Two folding arms of a small drone turn in the chassis on posts, and something must hold their upper ends. That is this part.

Take z 0 at the plane of its seats, x 0 at the craft's middle and y 0 on the line of both hinges, nose toward -y. The arms' hollow trunnions are 6.5 mm in diameter, stand at x ±24 and end at z 1.6. Motor leads come up through them and must stay free. In flight each arm points 31.5° forward of straight abeam; its trunnion pushes inward along that line with 3.5 N, and the arm lifts with 0.42 N.

The chassis offers four seats with 1.1 mm holes, 4.2 mm deep: round bosses of 3.2 mm at (±11, 0), and the tops of the arms' stop blocks at (±25.5, -8.3). These blocks are slender and want support at the top.

The cover above slopes down outward: it leaves about 3.5 mm over z 0 at the outer two seats and 1.7 mm at x ±29, and x must stay within ±29. We build 200,000 craft a year, one bridge in each.

A flat plate does this job. I mould it in ABS, 1.6 mm thick, so its top is level with the trunnions' ends and the leads leave freely.

The trunnion holes are 6.65 mm, which gives 0.15 mm of running play, with a lead-in below because the plate drops over both arms at once. Making both holes in one piece fixes their distance, and the crosswise parts of the arms' side loads, 3.0 N each, cancel in the plate. The rest, 1.8 N each toward the tail, goes through the seats into the chassis.

Each end widens to reach the stop block. Four 1.4 mm tapping screws go through 1.6 mm holes; their heads are 1.2 mm high and end at z 2.8, under the cover. The outer two tie the blocks' tops to the plate, so a block pushed by its arm is held at both ends. Between the hinges the plate narrows to a bar of 6.6 mm, and to 4 mm in the middle.

Two small lips, 1.2 mm deep, drop inboard of the round bosses with 0.1 mm of play and place the bridge before the screws go in.

CAD program (build123d, mm):

```python
"""Hinge bridge. Holds the trunnions of both front arms and props their stops."""

import math
from build123d import *

WALL = 0.9  # thickness of the lips
DRAFT = 1
SMALL_CLEAR = 1.6
SMALL_BOSS = 3.2
HINGE_X = 24
TRUNNION_D = 6.5
BRIDGE_SCREW_X = 11
STOP_SCREW = (1.5, 8.3)
BRIDGE = [(6, -2), (9, -3.3, 2), (17, -3.3, 2), (22.4, -5.6, 2), (22.4, -10.9, 2.5), (28.2, -10.9, 2.5), (28.9, 4.9, 4.6), (21, 4.9, 4),
          (17, 3.3, 2), (9, 3.3, 2), (6, 2)]
BRIDGE_T = 1.6


def tan(degrees):
    return math.tan(math.radians(degrees))


def outline(corners):
    """A closed wire through corners (x, y) or (x, y, radius)."""
    spots = [Vector(c[0], c[1]) for c in corners]
    ends, edges = [], []
    for k, corner in enumerate(corners):
        at, radius = spots[k], corner[2] if len(corner) > 2 else 0
        back, on = (spots[k - 1] - at).normalized(), (spots[(k + 1) % len(spots)] - at).normalized()
        half = math.acos(max(-1, min(1, back.dot(on)))) / 2
        reach = radius / math.tan(half)
        ends.append((at + back * reach, at + (back + on).normalized() * (radius / math.sin(half) - radius) if radius else None,
                     at + on * reach))
    for k, (start, middle, end) in enumerate(ends):
        if (start - ends[k - 1][2]).length > 1e-6:
            edges.append(Edge.make_line(ends[k - 1][2], start))
        if middle is not None:
            edges.append(Edge.make_three_point_arc(start, middle, end))
    return Wire(edges)


def flipped(corners, x=1, y=1):
    return [(c[0] * x, c[1] * y, *c[2:]) for c in corners]


def both(half):
    """The corners of an outline that is symmetric about x = 0."""
    return [*half, *flipped(half, -1)[::-1]]


def rect(x0, x1, y0, y1, radius=0):
    return [(x0, y0, radius), (x1, y0, radius), (x1, y1, radius), (x0, y1, radius)]


def pad(width, length, radius=0, x=0, y=0):
    return rect(x - width / 2, x + width / 2, y - length / 2, y + length / 2, radius)


def prism(shape, z0, z1, draft=DRAFT, inset=0):
    """An outline, true at z0 and moved in by inset, drawn to z1; it narrows on the way by its draft."""
    wire = shape if isinstance(shape, Wire) else outline(shape)
    if inset:
        wire = wire.offset_2d(-inset, kind=Kind.INTERSECTION)
    way = Vector(0, 0, z1 - z0)
    solid = Solid.extrude(Face(wire).translate((0, 0, z0)), way)
    if draft:
        sides = [f for f in solid.faces() if abs(f.normal_at().Z) < 0.5]
        solid = solid.draft(sides, Plane((0, 0, z0), z_dir=way.normalized()), draft)
    return solid


def peg(x, y, z0, z1, d, draft=DRAFT, tip=None):
    """A round boss or hole of diameter d at z0, drawn to z1."""
    tip = d - 2 * abs(z1 - z0) * tan(draft) if tip is None else tip
    at = Plane((x, y, z0), z_dir=(0, 0, z1 - z0))
    return Solid.make_cylinder(d / 2, abs(z1 - z0), at) if tip == d else Solid.make_cone(d / 2, tip / 2, abs(z1 - z0), at)


def mouth(x, y, z, d, way, size=0.3):
    """The lead-in of a bore that is entered at z and runs along way."""
    return peg(x, y, z, z + way * (size + 0.1), d + 2 * size, tip=d - 0.2)


def pair(*solids):
    """Features of the left side with their images on the right."""
    return [*solids, *(s.mirror(Plane.YZ) for s in solids)]


def bridge_screws():
    """From the middle of the bridge: one screw inboard of each hinge, and one that ties the top of its stop."""
    return both([(BRIDGE_SCREW_X, 0), (HINGE_X + STOP_SCREW[0], -STOP_SCREW[1])])


with BuildPart() as bridge:
    add(prism(both(BRIDGE), 0, BRIDGE_T, 3))
    with Locations((0, 0, BRIDGE_T)):
        with GridLocations(2 * HINGE_X, 0, 2, 1):
            Hole(TRUNNION_D / 2 + 0.075)
        with Locations(*bridge_screws()):
            Hole(SMALL_CLEAR / 2)
    add(pair(mouth(HINGE_X, 0, 0, TRUNNION_D + 0.15, 1, 0.25)), mode=Mode.SUBTRACT)
    add(pair(prism(pad(WALL, 4, 0, BRIDGE_SCREW_X - SMALL_BOSS / 2 - WALL / 2 - 0.1), 0, -1.2, 5)))

result = bridge.part
```
